- 50,000 a year, for a 12 V linear actuator that hangs between two pins.
- It closes the gear chamber and passes the thrust, 1,900 N at most in push and pull while the outside controller holds the current to 5 A (a blocked rod would otherwise give about 6,500 N), to the rear bracket.
- Datum: screw axis, joint plane with the base; z negative to the rear, motor at -x.
- Bracket: 6 or 6.35 mm pin along y at z = -25.5; takes an end 18 mm wide, 10 mm past the pin; jaws reach 8 mm toward the gearbox.
- Base: 75 x 40 mm, R20 about x = -35, corners at the tube's end (+x) chamfered 8.5 mm; M4 threads at (9.5, ±15), (-50, 0); 3 mm dowels to z = -3.5 at (14.5, -9), (-38, 14.5).
- Gears reach z = -11.3. Their 3 mm pins, at (-24.9, 7.3) and (-16.0, -5.1), end at z = -13.5 and need support.
- The screw's 5.95 mm tail ends at z = -17 and needs a 6 x 10 x 6 bush.
- A 4.5 mm cable leaves the round end at 45°, z = -5.5.
- Wire guard: a 0.5 mm plastic sheet from z = 0.3 to 0.8, between the wires and the output gear. That gear is 26.7 mm across, on the screw axis, and its teeth end at z = -0.7; the sheet must be held off it.
- Splashing water. A 1 mm rubber gasket, 2.2 mm wide, runs along the rim and is squeezed to 0.8 mm; the base touches the cover only at the screws.

The rear pin's load has to enter a thin box, so lug and cover are one zinc die casting. A separate lug would add a joint in the thrust path.

The lug is 19 mm long and drafted 3°. It is 18 mm over its flats at the root and 17 mm at the pin. Beside the 6.5 mm hole about 150 mm² remains, so 1,900 N gives 13 MPa. A 0.8 mm fillet eases its foot.

Walls are 2 mm and the floor 3 mm. Ribs run from the bush boss toward the two nearest screws, because in pull the floor bends between lug and screws. The bush seat sinks 2 mm into the lug's root, which saves depth.

Bush seat, pin holes and dowel holes are machined from the open side in one set-up. The gear pins enter the cover by 2 mm, so they are held at both ends. Screw heads sit in 1.9 mm recesses. A drafted U-notch, open to the joint, lets the cable and its relief drop in.

The part in build123d (millimetres):

```python
"""Gearbox cover."""

import math
from build123d import *

PIN_HOLE = 6.5  # for the 6 mm or 1/4 inch clevis pin of a mounting bracket
PIN_EDGE = 9.5
BOX_W = 40
BOX_NOSE = 20
BOX_CHAMFER = 8.5
MOTOR_X = -35
BOX_WALL = 2
COVER_H = 16
COVER_FLOOR = 3
COVER_DRAFT = 1.25
LUG_D, LUG_FLATS, LUG_L, LUG_DRAFT = 20, 18, 19, 3
COVER_SCREWS = [(9.5, 15), (9.5, -15), (-50, 0)]
SCREW_BOSS_R = 3.5
HEAD_RECESS_D, HEAD_RECESS_H = 7.8, 1.9
DOWELS = [(14.5, -9), (-38, 14.5)]
DOWEL_BOSS_R = 3
PIN_SLIP = 3.05
PIN_BOSS_R, PIN_BOSS_TOP, PIN_SEAT_END = 3, 4.5, 1.5  # in the cover
DOWEL_SEAT_END = 11
RIB_W, RIB_TOP = 1.6, 4.2  # in the cover
GUARD_RIB_R, GUARD_RIB_ANGLES = 15.5, (-90, 0, 90)  # three ribs on the wall hold the wire guard off the output gear
BUSH_OD = 10
BUSH_L = 6
BUSH_TOP = 4
BUSH_SEAT_END = BUSH_TOP - BUSH_L
STAGE_1, STAGE_2, STAGE_3 = (0.5, 11, 39), (0.6, 12, 39), (0.7, 11, 37)
FIRST_GEAR_ANGLE = 36  # about the motor's axis
CABLE_ANGLE = -135
CABLE_Z = 10.5
NOTCH_W = 8
NOTCH_DRAFT = 3
UP = (Align.CENTER, Align.CENTER, Align.MIN)
DOWN = (Align.CENTER, Align.CENTER, Align.MAX)


def polar(r, angle, x=0):
    return x + r * math.cos(math.radians(angle)), r * math.sin(math.radians(angle))


def slope(angle):
    return math.tan(math.radians(angle))


def centre_distance(stage):
    return stage[0] * (stage[1] + stage[2]) / 2


def second_gear_place():
    """Where the second stepped gear meshes with both the first one and the output gear."""
    a, b, c = centre_distance(STAGE_3), math.hypot(*FIRST_GEAR), centre_distance(STAGE_2)
    return polar(a, math.degrees(math.atan2(FIRST_GEAR[1], FIRST_GEAR[0]) + math.acos((a * a + b * b - c * c) / (2 * a * b))))


FIRST_GEAR = polar(centre_distance(STAGE_1), FIRST_GEAR_ANGLE, MOTOR_X)
SECOND_GEAR = second_gear_place()
GEAR_PINS = [FIRST_GEAR, SECOND_GEAR]


def box_outline(inset=0):
    """The gearbox: round at the motor, chamfered at the tube."""
    half, nose = BOX_W / 2 - inset, BOX_NOSE - inset
    cut = BOX_CHAMFER - inset * (2 - math.sqrt(2))
    with BuildSketch() as outline:
        with BuildLine():
            Polyline((MOTOR_X, -half), (nose - cut, -half), (nose, cut - half), (nose, half - cut), (nose - cut, half), (MOTOR_X, half))
            ThreePointArc((MOTOR_X, half), (MOTOR_X - half, 0), (MOTOR_X, -half))
        make_face()
    return outline.sketch


def corners(sketch):
    """The vertices at which an outline is not smooth."""
    ends = [(edge @ t, edge % t) for edge in sketch.edges() for t in (0, 1)]
    sharp = lambda ways: ways[0].cross(ways[1]).length > 0.02
    return [v for v in sketch.vertices() if len(ways := [w for p, w in ends if (p - v.center()).length < 1e-4]) == 2 and sharp(ways)]


def bar(a, b, width):
    """A round-ended strip between two points, for ribs and webs."""
    with BuildSketch() as outline:
        with Locations(Location(((a[0] + b[0]) / 2, (a[1] + b[1]) / 2), math.degrees(math.atan2(b[1] - a[1], b[0] - a[0])))):
            SlotCenterToCenter(math.dist(a, b), width)
    return outline.sketch


def room_outline(ribs=()):
    """The gear chamber at the seam, with the screw and dowel bosses tied to its wall, and ribs that stand off it."""
    with BuildSketch() as room:
        add(box_outline(BOX_WALL))
        ties = [*zip(COVER_SCREWS, (68, -68, 180), [SCREW_BOSS_R] * 3), *zip(DOWELS, (-10, 90), [DOWEL_BOSS_R] * 2)]
        for (x, y), angle, r in ties:
            dx, dy = polar(6, angle)
            add(bar((x, y), (x + dx, y + dy), 2 * r), mode=Mode.SUBTRACT)
        Polygon(COVER_SCREWS[1], (BOX_NOSE + 5, -BOX_W / 2 - 5), DOWELS[0], align=None, mode=Mode.SUBTRACT)
        add(bar(COVER_SCREWS[1], DOWELS[0], 5), mode=Mode.SUBTRACT)
        for angle in ribs:
            add(bar(polar(GUARD_RIB_R, angle), polar(BOX_NOSE, angle), RIB_W), mode=Mode.SUBTRACT)
        fillet(corners(room.sketch_local), 0.8)
    return room.sketch


def notch_outline(width, top):
    """The U in which the strain relief sits, about the cable's axis and open toward the seam."""
    x, y = polar(width / 2, -NOTCH_DRAFT)
    mouth = x + (top - y) * slope(NOTCH_DRAFT)
    with BuildSketch() as outline:
        with BuildLine():
            Polyline((x, y), (mouth, top), (-mouth, top), (-x, y))
            ThreePointArc((-x, y), (0, -width / 2), (x, y))
        make_face()
    return outline.sketch


def turned(*profile):
    """A solid of revolution about Z from (radius, z) points."""
    with BuildPart() as solid:
        with BuildSketch(Plane.XZ):
            Polygon(*profile, align=None)
        revolve(axis=Axis.Z)
    return solid.part


def drafted(outline, start, end, angle, edge=0):
    """A block that stands on the outline at the level start and narrows toward the level end, where its edge may be rounded."""
    with BuildPart() as block:
        extrude(outline, abs(end - start), taper=angle)
        if edge:
            fillet(block.edges().group_by(Axis.Z)[-1], edge)
        if end < start:
            mirror(about=Plane.XY, mode=Mode.REPLACE)
    return Pos(0, 0, start) * block.part


def lead_in(d, z, inward, size=0.3):
    """The chamfer at a bore's mouth; the bore runs toward inward, 1 or -1."""
    return turned((0, z), (d / 2 + size, z), (d / 2 - 0.1, z + inward * (size + 0.1)), (0, z + inward * (size + 0.1)))


CABLE_PLANE = Plane((*polar(BOX_W / 2, CABLE_ANGLE, MOTOR_X), CABLE_Z), x_dir=(*polar(1, CABLE_ANGLE + 90), 0), z_dir=(*polar(1, CABLE_ANGLE), 0))


def cover_casting():
    """The cover as it leaves the die; z = 0 is its rear face."""
    with BuildPart() as cover:
        add(drafted(box_outline(), COVER_H, 0, COVER_DRAFT, 0.4))
        add(drafted(room_outline(GUARD_RIB_ANGLES), COVER_H, COVER_FLOOR, 1.5, 0.4), mode=Mode.SUBTRACT)
        with BuildPart(mode=Mode.PRIVATE) as pads:  # bush boss, ribs and the pads under the screw heads
            with BuildSketch(Plane.XY.offset(COVER_FLOOR)):
                Circle(7.5)
                with PolarLocations(12, 3, start_angle=-90, angular_range=270):
                    Rectangle(13, RIB_W)
                for x, y in COVER_SCREWS[:2] + [(-14, 15), (-14, -15)]:
                    add(bar((0, 0), (1.2 * x, 1.2 * y), RIB_W))
                with Locations(*COVER_SCREWS):
                    Circle(5.6)
                add(box_outline(1.5), mode=Mode.INTERSECT)
            extrude(amount=RIB_TOP - COVER_FLOOR)
        add(pads.part)
        with Locations(*[(x, y, COVER_FLOOR) for x, y in GEAR_PINS]):
            Cone(PIN_BOSS_R + 0.4, PIN_BOSS_R, PIN_BOSS_TOP - COVER_FLOOR, align=UP)
        with BuildPart() as lug:
            narrower = LUG_L * slope(LUG_DRAFT)
            Cone(LUG_D / 2 - narrower, LUG_D / 2, LUG_L, align=DOWN)
            for plane in (Plane.XZ, Plane.YZ):
                with BuildSketch(plane):
                    Polygon((LUG_FLATS / 2, 0), (-LUG_FLATS / 2, 0), (narrower - LUG_FLATS / 2, -LUG_L), (LUG_FLATS / 2 - narrower, -LUG_L), align=None)
                extrude(amount=LUG_D, both=True, mode=Mode.INTERSECT)
            fillet(lug.edges().group_by(Axis.Z)[0], 0.8)
        fillet([e for e in cover.edges().filter_by_position(Axis.Z, -0.01, 0.01) if e.center().length < LUG_D / 2 + 0.1], 0.8)
        with Locations(*COVER_SCREWS):
            Cone(HEAD_RECESS_D / 2 + 0.1, HEAD_RECESS_D / 2 - 0.1, HEAD_RECESS_H, align=UP, mode=Mode.SUBTRACT)
            Cone(1.5, 2, COVER_H, align=UP, mode=Mode.SUBTRACT)
        with Locations((0, 0, BUSH_SEAT_END)):
            Cone(BUSH_OD / 2 - 0.7, BUSH_OD / 2 - 0.25, RIB_TOP - BUSH_SEAT_END, align=UP, mode=Mode.SUBTRACT)
        with BuildSketch(CABLE_PLANE.offset(1)):
            add(notch_outline(NOTCH_W, COVER_H - CABLE_Z))
        extrude(amount=-5, mode=Mode.SUBTRACT)
    return cover.part


with BuildPart() as cover:
    add(cover_casting())
    with Locations(Plane.XZ * Pos(0, PIN_EDGE - LUG_L)):
        Cylinder(PIN_HOLE / 2, 2 * LUG_D, mode=Mode.SUBTRACT)
    with Locations((0, 0, BUSH_SEAT_END)):
        Cylinder(BUSH_OD / 2, COVER_H, align=UP, mode=Mode.SUBTRACT)
    add(lead_in(BUSH_OD, RIB_TOP, -1, 0.4), mode=Mode.SUBTRACT)
    with Locations(*COVER_SCREWS):
        Cylinder(4.5 / 2, COVER_H, align=UP, mode=Mode.SUBTRACT)
    for places, end, mouth in ((GEAR_PINS, PIN_SEAT_END, PIN_BOSS_TOP), (DOWELS, DOWEL_SEAT_END, COVER_H)):
        with Locations(*[(x, y, end) for x, y in places]):
            Cylinder(PIN_SLIP / 2, mouth - end, align=UP, mode=Mode.SUBTRACT)
            add(lead_in(PIN_SLIP, mouth - end, -1), mode=Mode.SUBTRACT)

result = cover.part
```
